In a desktop robot arm, this piece joins the yaw servo to the shoulder servo and turns with both. Datum: yaw axis z, with z = 0 at the yaw servo's ear seats; x forward.

- Both servos: case 22.8 × 12.2 mm, 15.9 mm deep behind the ears, output 6.1 mm from the front end, ear holes 27.8 mm apart for 2 mm screws.
- Yaw servo: output down, case above z = 0. Its lead leaves the front end at z = 11.9.
- Shoulder servo: output toward +y on the axis x = 0, z = 22.3; ears seat at y = 6.6.
- In line with it, a pivot pin's shoulder bears at y = −19; its plain shank is 4.5 × 5 mm.
- A fork swings round the shoulder from 60° back to 90° forward. Inner faces y = ±20.6; its rungs pass 23.4 mm from the axis.
- A blocked shoulder gives 0.18 N m.
- Both servos must be removable.
- 100 a year, for dry classrooms.

Two servos stacked as closely as their cases allow set the shape. It is printed upright in PLA, so that the yaw servo's ear seats lie flat on the bed, with supports under the cheek and in the lead slot.

End walls of 4.6 mm stand 0.3 mm off the yaw servo's case and take its ear screws in 1.6 mm pilot holes, with at least 1.4 mm of plastic beside them below the lead-ins. The −y side stays open below, so this servo slides in sideways, 4.4 mm low to pass under the cheek, its lead following through a slot in the front wall, and then rises to its seats.

Two posts, 12 mm high, carry the shoulder servo's ears. It drops in from above. At 0.18 N m each ear pushes with 0.18 / 0.0278 = 6.5 N, which stresses a post by less than 2 MPa. The posts' top corner lies 22.3 mm from the shoulder axis, 1.1 mm inside the fork's rungs.

On the −y side a cheek thickens to at least 5.2 mm behind an 8 mm boss, which holds the pin's shank in a 4.7 mm glue hole.

The model, in build123d:

```python
"""Bracket. z = 0 is the underside of the arm's base, 17.3 mm below the brief's datum, the yaw servo's ear seats."""

from build123d import *

SERVO_L, SERVO_W = 22.8, 12.2
SERVO_UP, SERVO_DOWN = 6.8, 15.9  # case on the output side of the ears' seat, and behind it
SERVO_NOSE = 6.1  # output axis from the nearer end
SERVO_TAIL = SERVO_NOSE - SERVO_L
SERVO_MID = SERVO_NOSE - SERVO_L / 2
EAR_PITCH = 27.8
EAR_HOLES = (SERVO_MID - EAR_PITCH / 2, SERVO_MID + EAR_PITCH / 2)
COLLAR_H = 4
SPLINE_H = 3
SPLINE_TOP = SERVO_UP + COLLAR_H + SPLINE_H
CROSS_SINK = 1
HORN_WEB = 1.2
HORN_FACE = SPLINE_TOP + HORN_WEB
SEAT_PLAY = 0.3  # round a servo case
GLUE_PLAY = 0.2
LEAD_IN = 0.3
PILOT_D, PILOT_DEPTH = 1.6, 6.2  # for the 2 mm thread-forming screws
PLATE = 2.4  # six beads
YAW_HORN_Z = 1.3  # face of the yaw servo's horn above z = 0
YAW_SEAT = YAW_HORN_Z + CROSS_SINK + HORN_FACE  # the yaw servo's ears bear here
DECK = YAW_SEAT + 15.8
SHOULDER_Z = YAW_SEAT + SERVO_DOWN + SEAT_PLAY + SERVO_W / 2
END_WALL = 4.6
BRACKET_FRONT, BRACKET_BACK = SERVO_NOSE + SEAT_PLAY + END_WALL, SERVO_TAIL - SEAT_PLAY - END_WALL
BRACKET_FAR = 8.4
SLOT_LOW, SLOT_TOP, SLOT_END = YAW_SEAT + 7.6, YAW_SEAT + 11.6, 3  # way out for the yaw lead
SLOT_IN_LOW, SLOT_IN_TOP = SLOT_LOW - 0.8, SLOT_TOP + 1.2  # the slot widens inward, so that the lead follows the servo in
FRONT_POST_Y, BACK_POST_Y, EAR_POST_H = -0.6, -4, 12
CHEEK_TOP, CHEEK_IN, CHEEK_STEP, CHEEK_OUT, CHEEK_FLAT, CHEEK_BOSS_D = YAW_SEAT + 24.2, -10.4, -12.4, -17.6, 11, 8
CHEEK_WALL = 2
FORK_W = 46
HORN_SINK = 1
SERVO_SEAT = FORK_W / 2 - PLATE + HORN_SINK - HORN_FACE  # the shoulder servo's ears bear here
SHANK_D, SHANK_L, SHANK_ROOM = 4.5, 5, 0.6  # the pivot pin's shank, and room for glue beyond its end
FORE_W = 38
SIDEWAYS, OVER = Rot(-90, 0, 0), Rot(180, 0, 0)
YAW_SERVO = Pos(0, 0, YAW_SEAT) * OVER
SHOULDER_SERVO = Pos(0, SERVO_SEAT, SHOULDER_Z) * SIDEWAYS
LOW = (Align.CENTER, Align.CENTER, Align.MIN)
HIGH = (Align.CENTER, Align.CENTER, Align.MAX)


def across(y):
    """The plane at y whose sketch shows x and z, and which extrudes toward -y."""
    return Plane.XZ.offset(-y)


def span(a0, a1, b0, b1):
    """A rectangle between two pairs of limits."""
    return Face(Wire.make_polygon([(a0, b0), (a1, b0), (a1, b1), (a0, b1)]))


def pilot_hole():
    """A blind hole with a lead-in, from z = 0 down."""
    with BuildPart(mode=Mode.PRIVATE) as hole:
        Cylinder(PILOT_D / 2, PILOT_DEPTH, align=HIGH)
        Cone(PILOT_D / 2, PILOT_D / 2 + LEAD_IN, LEAD_IN, align=HIGH)
    return hole.part


def seat_mouth():
    """The lead-in of a servo's seat: two bevels from z = 0 down, where the ends of its case go in."""
    with BuildPart(mode=Mode.PRIVATE) as mouth:
        with BuildSketch(Plane.XZ):
            with Locations((SERVO_MID, 0)):
                Trapezoid(SERVO_L + 2 * (SEAT_PLAY + LEAD_IN), LEAD_IN, 45, rotation=180, align=(Align.CENTER, Align.MIN))
        extrude(amount=SERVO_W / 2 + SEAT_PLAY, both=True)
    return mouth.part


pilot, mouth = pilot_hole(), seat_mouth()
front, back = BRACKET_FRONT - END_WALL, BRACKET_BACK + END_WALL
side = SERVO_W / 2 + SEAT_PLAY
with BuildPart() as bracket:
    # End walls and far wall round the yaw servo
    with BuildSketch(Plane.XY.offset(YAW_SEAT)):
        add(span(BRACKET_BACK, BRACKET_FRONT, -SERVO_W / 2, BRACKET_FAR))
        add(span(back, front, -side, side), mode=Mode.SUBTRACT)
    extrude(amount=DECK - YAW_SEAT)
    # Deck that ties the end walls on the near side and carries the cheek
    with BuildSketch(Plane.XY.offset(SLOT_TOP)):
        add(span(BRACKET_BACK, BRACKET_FRONT, CHEEK_STEP, 0))
        add(span(back, front, -side, side), mode=Mode.SUBTRACT)
    extrude(amount=DECK - SLOT_TOP)
    # Slot for the yaw lead, open to the near side
    with BuildSketch(across(SLOT_END)):
        Polygon((front, SLOT_IN_LOW), (BRACKET_FRONT, SLOT_LOW), (BRACKET_FRONT, SLOT_TOP), (front, SLOT_IN_TOP), align=None)
    extrude(amount=SLOT_END + side, mode=Mode.SUBTRACT)
    # Posts for the shoulder servo's ears
    with BuildSketch(Plane.XY.offset(DECK)):
        add(span(front, BRACKET_FRONT, FRONT_POST_Y, SERVO_SEAT))
        add(span(BRACKET_BACK, back, BACK_POST_Y, SERVO_SEAT))
    extrude(amount=EAR_POST_H)
    # Cheek that carries the pivot pin
    with BuildSketch(Plane.XY.offset(SLOT_TOP)):
        flat, wall = CHEEK_FLAT / 2, CHEEK_STEP - CHEEK_WALL
        Polygon((BRACKET_BACK, CHEEK_STEP), (BRACKET_BACK, wall), (CHEEK_OUT - wall - flat, wall), (-flat, CHEEK_OUT), (flat, CHEEK_OUT), (BRACKET_FRONT, CHEEK_STEP), (BRACKET_FRONT, CHEEK_IN), (CHEEK_IN - CHEEK_STEP, CHEEK_IN), (0, CHEEK_STEP), align=None)
    extrude(amount=CHEEK_TOP - SLOT_TOP)
    with Locations(across(CHEEK_STEP) * Pos(0, SHOULDER_Z)):
        Cylinder(CHEEK_BOSS_D / 2, FORE_W / 2 + CHEEK_STEP, align=LOW)
    with Locations(across(-FORE_W / 2) * Pos(0, SHOULDER_Z)):
        CounterSinkHole((SHANK_D + GLUE_PLAY) / 2, (SHANK_D + GLUE_PLAY) / 2 + LEAD_IN, SHANK_L + SHANK_ROOM, counter_sink_angle=90)
    # Lead-ins: the yaw servo comes in from the near side, the shoulder servo from above
    with Locations(across(-SERVO_W / 2) * Pos(0, SLOT_TOP - side), Pos(0, SERVO_SEAT - SERVO_W / 2, DECK + EAR_POST_H)):
        add(mouth, mode=Mode.SUBTRACT)
    # Pilot holes for the ear screws
    with Locations(YAW_SERVO, SHOULDER_SERVO), Locations(*[(x, 0) for x in EAR_HOLES]):
        add(pilot, mode=Mode.SUBTRACT)

result = bracket.part
```
